A gauge motor's first reduction needs a gear that takes 5:1 from the rotor and gives 6:1 to the next wheel, turning on a fixed 0.6 mm steel pin that stands 3.5 mm above a 2.0 mm boss whose top is z = 0. The rotor's 9-tooth pinion (module 0.15, 20 degrees, shift +0.55) is 4.05 mm away at z = 0.55 to 2.35. The next wheel has 48 teeth (module 0.19, 20 degrees, shift -0.7, 9.33 mm over tips), 5.32 mm away at z = 0.5 to 1.1, with a 2.75 mm pinion rising above it on the same axis. Tooth load there is 0.15 N at most, a stop sits at z = 2.45, and 300,000 a year are wanted.

The ratios give a 45-tooth wheel and an 8-tooth pinion. The wheel has to pass over the next wheel, so it sits on top, from z = 1.4 to 2.2, with 0.3 mm between them. At 6.95 mm over its tips it clears the neighbour's rising pinion by 0.47.

The pinion fills z = 0.5 to 1.4. Below it a 1.1 mm hub reaches down to the boss. The next wheel's tips come within 0.66 mm of this axis, so a hub of 0.55 radius clears them by 0.1.

That leaves about 0.24 mm of wall round the 0.62 mm bore, enough for a 0.15 N load, but with room for only a 0.1 mm lead-in. The pinion is shifted outward by 0.7 module to thicken its roots.

I mould it in acetal, parted at the wheel's top. The gate sits there in a 0.2 mm well, so its pip stays below the face that meets the stop.

The model, in FreeCAD:

```python
"""Right first gear."""

import FreeCAD as App
import Part
from FreeCAD import Vector
from math import acos, atan2, cos, degrees, pi, radians, sin, tan

SIDES = (1, -1)
PIN_RUN = 0.02
WHEEL_GAP = 0.3
LEAD_IN, FINE_LEAD_IN = 0.3, 0.1  # chamfer on a peg or at the mouth of a seat or bore, and where the wall is under 0.5
GATE_DEPTH = 0.2
TOOTH_DEPTH, ROOT_ROUND = 2.5, 0.25  # in modules
FIRST_WHEEL = (0.15, 45, -0.55, 1.2, 0.25, 20)  # module, count, shift, addendum, thinning, angle
RIGHT_FIRST_PINION = (0.19, 8, 0.7, 0.8, 0, 20)
SECOND_Z = 2.9
SECOND_STEP = 3.5
MIDDLE_Z = SECOND_STEP + WHEEL_GAP  # underside of this gear's wheel; these five heights are from the underside of the motor's base, and the boss's top, z = 0 in the model, is at FIRST_Z
FIRST_Z = 2.4
FIRST_TOP = 4.6
FIRST_MARKS = (0.6, 1.65, 1)
FIRST_HUB_D = 1.1
FIRST_PIN = (0.6, 5)  # d, length
LONG_PIN = (0.8, 6)


def polar(centre, length, angle):
    return centre + Vector(length * cos(radians(angle)), length * sin(radians(angle)), 0)


def toothed(teeth, z=0):
    """An involute outline at height z, with one tooth on +x."""
    m, count, shift, addendum, thinning, pressure_angle = teeth
    angle, step, origin = radians(pressure_angle), 360 / count, Vector(0, 0, z)
    pitch_r = m * count / 2
    base_r, tip_r = pitch_r * cos(angle), pitch_r + m * (shift + addendum)
    root_r = tip_r - m * TOOTH_DEPTH
    at_base = (pi / 2 + 2 * shift * tan(angle) - thinning) / count + tan(angle) - angle
    foot_r = root_r + m * ROOT_ROUND
    first, last = (tan(acos(base_r / r)) for r in (max(base_r, foot_r), tip_r))
    rolls = [first + (last - first) * f for f in (0, 0.4, 0.62, 0.82, 1)]
    flank = [(base_r * (1 + t * t) ** 0.5, degrees(at_base - t + atan2(t, 1))) for t in rolls]
    outline = []
    for k in range(count):
        turn = k * step
        left, right = [[polar(origin, r, turn + side * a) for r, a in flank] for side in SIDES]
        left_foot, right_foot = [polar(origin, foot_r, turn + side * flank[0][1]) for side in SIDES]
        if foot_r < base_r:
            outline.append(Part.LineSegment(right_foot, right[0]))
        outline.append(Part.Arc(right[0], right[1], right[2]))
        outline.append(Part.Arc(right[2], right[3], right[4]))
        outline.append(Part.LineSegment(right[4], left[4]))
        outline.append(Part.Arc(left[4], left[3], left[2]))
        outline.append(Part.Arc(left[2], left[1], left[0]))
        if foot_r < base_r:
            outline.append(Part.LineSegment(left[0], left_foot))
        next_foot = polar(origin, foot_r, turn + step - flank[0][1])
        outline.append(Part.Arc(left_foot, polar(origin, root_r, turn + step / 2), next_foot))
    return Part.Face(Part.Wire([curve.toShape() for curve in outline]))


def marks(sizes, z):
    """The round gate or ejector marks on a gear's face."""
    d, radius, count = sizes
    centres = [polar(Vector(0, 0, z), radius, k * 360 / count) for k in range(count)]
    return Part.makeCompound([Part.Face(Part.Wire(Part.makeCircle(d / 2, centre))) for centre in centres])


def bore(d, height, mouth=LEAD_IN):
    """A bore that runs up from z = 0, with a lead-in at its mouth."""
    return Part.makeCylinder(d / 2, height).fuse(Part.makeCone(d / 2 + mouth, d / 2, mouth))


def lead_in(pin):
    """The thin pins carry slender hubs, which have room for a fine lead-in only."""
    return FINE_LEAD_IN if pin[0] < LONG_PIN[0] else LEAD_IN


pinion = RIGHT_FIRST_PINION

step, top = MIDDLE_Z - FIRST_Z, FIRST_TOP - FIRST_Z
part = Part.makeCylinder(FIRST_HUB_D / 2, step)
part = part.fuse(toothed(pinion, SECOND_Z - FIRST_Z).extrude(Vector(0, 0, MIDDLE_Z - SECOND_Z)))
part = part.fuse(toothed(FIRST_WHEEL, step).extrude(Vector(0, 0, top - step))).removeSplitter()
part = part.cut(marks(FIRST_MARKS, top).extrude(Vector(0, 0, -GATE_DEPTH)))
part = part.cut(bore(FIRST_PIN[0] + PIN_RUN, top, lead_in(FIRST_PIN)))

result = part.removeSplitter()
Part.show(result)
```
